This bracket joins the left thigh tube of an exoskeleton to the knee's drive, and ends the knee's travel. Ten a year.

Datum: knee axis; z away from the wearer, x up the thigh, y forward.
- Thigh tube: 31.75 mm, along x at z = -3, bonded and cross-bolted M5 at x = 63.
- Crossed roller bearing: 65 × 10, z = -10 to 0. A gear housing's 65 mm spigot clamps it, and bolts on at z = 16 with eight M3 at radius 44.3, the first at 22.5°.
- Seal behind the bearing: 58 × 4.
- Shank bracket: turns below z = -16. Its lug (radius 36 to 45, 20° wide, up to z = -2) moves from 0° (straight) to 120° forward. Its socket sweeps outside radius 49.
- Urethane pads, 10 thick, cushion both ends.
- Lead clip: M3 at x = 53.5, y = -13, z = 16.

Loads: 56 N m about the axis, 50 N m sideways.

Bearing seat, tube socket and stops must keep their places to each other, so they are one piece, milled from 7075 plate at ten a year.

A 95 mm disc stays inside the shank socket's sweep. The bearing's 65 mm seat runs on to z = 3, so it also centres the housing's spigot. Above that, an 82 mm recess leaves only the rim that takes the M3 threads. A 1 mm lip parts bearing and seal.

The stop groove is 10 wide and 13.5 deep, which clears the lug by 0.5 mm all round. Its metal ends span 140°: 120° of travel plus the lug's 20°. At 56 N m the lug presses with 56 / 0.0405 = 1.4 kN. The pad pockets go on 21° past each metal end but only 10.5 deep, so the lug still meets metal below them.

The socket is 25 deep, with side walls of at least 3 mm behind its chamfered mouth, but for 1.5 mm under the lead clip's hole. Eight blind holes lighten the ring opposite the groove.

The part in CadQuery (millimetres):

```python
"""Left knee stator bracket."""

import math
import cadquery as cq

KNEE_FLEXION = (0, 120)
PITCH = {2.5: 0.45, 3: 0.5, 4: 0.7, 5: 0.8, 6: 1, 8: 1.25}
TAP_DRILL = {2.5: 2.05, 3: 2.5, 4: 3.3, 5: 4.2, 6: 5, 8: 6.8}
CLEAR = {2.5: 2.9, 3: 3.4, 4: 4.5, 5: 5.5, 6: 6.6, 8: 9}
DRILL_POINT = 140
LEAD = 0.5  # lead-in of seats and spigots
HOUSING_THREAD = (3, 7.5)
CLIP_THREAD = (3, 5)
DRUM_D = 95
OUTPUT_Z, STATOR_Z, SOCKET_Z = (-24, -16), (-15, 16), -3
BOSS_X, NECK_X, NECK_R, FOOT_X, BOSS_W, BOSS_TOP, BOSS_R = 49, 58, 8.5, 76, 38, STATOR_Z[1], 14
SOCKET_D, SOCKET_DEEP, SOCKET_BOLT_X = 31.95, 25, 63
RING_OD = 65
RING_Z = (-10, 0)
RING_LIP_D, RING_HUB_D, RING_PILOT_TOP, STATOR_ROOM_D = 58, 48, 3, 82
OUTPUT_SEAL, SEAL_SHOULDER_D = (RING_HUB_D, RING_LIP_D, 4), 56  # shuts the gear's grease in, behind the bearing
STOP_R = 40.5
STOP_GROOVE = (10, 13.5)
STOP_CORNER = 3.1
LUG_HALF = 10
PAD_ANGLE = 14
PAD_POCKET = 10.5
STATOR_HOLES = (8, 18)  # lighten the ring opposite the groove: count, pitch in degrees
KNEE_SWEEP = (-KNEE_FLEXION[1], -KNEE_FLEXION[0])
CLIP_BOSS = (53.5, 13, 45)
HOUSING_SCREWS = (44.3, 8, 22.5)


def polar(radius, angle):
    return radius * math.cos(math.radians(angle)), radius * math.sin(math.radians(angle))


def circle_of(pattern, z=0):
    radius, count, first = pattern
    return [(*polar(radius, first + 360 * k / count), z) for k in range(count)]


def turned(points):
    """A tool turned about Z, from (radius, z) points."""
    return cq.Workplane("XZ").polyline(points).close().revolve(360, (0, 0), (0, 1))


def bore(d, depth, lead=0):
    """A tool that goes down from the origin."""
    mouth = [(d / 2 + lead, 0), (d / 2, -lead)] if lead else [(d / 2, 0)]
    return turned([(0, 0), *mouth, (d / 2, -depth), (0, -depth)])


def tap_drill_depth(m, depth):
    return round(depth + 2.2 * PITCH[m], 1)


def tapped(m, depth):
    r, deep = TAP_DRILL[m] / 2, tap_drill_depth(m, depth)
    tip = deep + r / math.tan(math.radians(DRILL_POINT / 2))
    return turned([(0, 0), (m / 2, 0), (m / 2, -depth), (r, -depth), (r, -deep), (0, -tip)])


def arc_slot(radius, start, end, width, z):
    outer, inner, middle = radius + width / 2, radius - width / 2, (start + end) / 2
    return (
        cq.Workplane("XY", origin=(0, 0, z))
        .moveTo(*polar(outer, start))
        .threePointArc(polar(outer, middle), polar(outer, end))
        .tangentArcPoint(polar(inner, end), relative=False)
        .threePointArc(polar(inner, middle), polar(inner, start))
        .tangentArcPoint(polar(outer, start), relative=False)
        .close()
    )


def sector(radius, width, start, end, z=0):
    """A length of a round track, between two radial faces."""
    outer, inner, middle = radius + width / 2, radius - width / 2, (start + end) / 2
    return (
        cq.Workplane("XY", origin=(0, 0, z))
        .moveTo(*polar(outer, start))
        .threePointArc(polar(outer, middle), polar(outer, end))
        .lineTo(*polar(inner, end))
        .threePointArc(polar(inner, middle), polar(inner, start))
        .close()
    )


def bracket_disc(d, low, high):
    """A disc that tapers to the neck."""
    x, y = NECK_X - 4, BOSS_W / 2
    touch = polar(d / 2, math.degrees(math.atan2(y, x) + math.acos(d / 2 / math.hypot(x, y))))
    return (
        cq.Workplane("XY", origin=(0, 0, low))
        .moveTo(*touch)
        .threePointArc((-d / 2, 0), (touch[0], -touch[1]))
        .lineTo(x, -y)
        .lineTo(NECK_X, -y)
        .lineTo(NECK_X, y)
        .lineTo(x, y)
        .close()
        .extrude(high - low)
        .edges("|Z")
        .filter(lambda e: abs(e.Center().x - x) < 0.01)
        .fillet(NECK_R)
    )


def bracket_boss(low):
    high = BOSS_TOP
    middle = (low + high) / 2
    neck = cq.Workplane("YZ", origin=(BOSS_X, 0, middle)).rect(BOSS_W, high - low).extrude(NECK_X - BOSS_X)
    foot = (
        cq.Workplane("YZ", origin=(NECK_X, 0, middle))
        .rect(BOSS_W, high - low)
        .extrude(FOOT_X - NECK_X)
        .edges("|X")
        .fillet(BOSS_R)
    )
    return neck.union(foot)


def cut_socket(body, low):
    return (
        body.cut(bore(SOCKET_D, SOCKET_DEEP, LEAD).rotate((0, 0, 0), (0, 1, 0), 90).translate((FOOT_X, 0, SOCKET_Z)))
        .cut(bore(CLEAR[5], BOSS_TOP - SOCKET_Z).translate((SOCKET_BOLT_X, 0, BOSS_TOP)))
        .cut(bore(5, BOSS_TOP - low).translate((SOCKET_BOLT_X, 0, BOSS_TOP)))
    )


def stator_holes(sweep):
    count, pitch = STATOR_HOLES
    return [polar(STOP_R, sum(sweep) / 2 + 180 + pitch * (k - (count - 1) / 2)) for k in range(count)]


def stator_bracket(sweep):
    """Each joint has a bracket of its own, so that its stops cannot be built the wrong way round."""
    (low, high), (width, depth), beyond = STATOR_Z, STOP_GROOVE, LUG_HALF + PAD_ANGLE
    bracket = bracket_disc(DRUM_D, low, high).union(bracket_boss(OUTPUT_Z[0]))
    bracket = cut_socket(bracket, OUTPUT_Z[0])
    bracket = (
        bracket.cut(bore(STATOR_ROOM_D, high - RING_PILOT_TOP).translate((0, 0, high)))
        .cut(bore(SEAL_SHOULDER_D, high - low).translate((0, 0, high)))
        .cut(bore(RING_OD, RING_PILOT_TOP - RING_Z[0], LEAD).translate((0, 0, RING_PILOT_TOP)))
        .cut(bore(*OUTPUT_SEAL[1:], LEAD).rotate((0, 0, 0), (1, 0, 0), 180).translate((0, 0, low)))
    )
    pocket = arc_slot(STOP_R, sweep[0] - beyond, sweep[1] + beyond, width, low).extrude(PAD_POCKET)
    groove = (
        sector(STOP_R, width, sweep[0] - LUG_HALF, sweep[1] + LUG_HALF, low)
        .extrude(depth)
        .edges("|Z")
        .fillet(STOP_CORNER)
    )
    holes = cq.Workplane("XY", origin=(0, 0, low)).pushPoints(stator_holes(sweep)).circle(width / 2).extrude(depth)
    bracket = bracket.cut(pocket).cut(groove).cut(holes)
    for place in circle_of(HOUSING_SCREWS, high):
        bracket = bracket.cut(tapped(*HOUSING_THREAD).translate(place))
    return bracket.cut(tapped(*CLIP_THREAD).translate((*CLIP_BOSS[:2], BOSS_TOP)))


def make_right_knee_stator_bracket():
    return stator_bracket(KNEE_SWEEP)


part = make_right_knee_stator_bracket()

result = part.mirror("XZ")
```
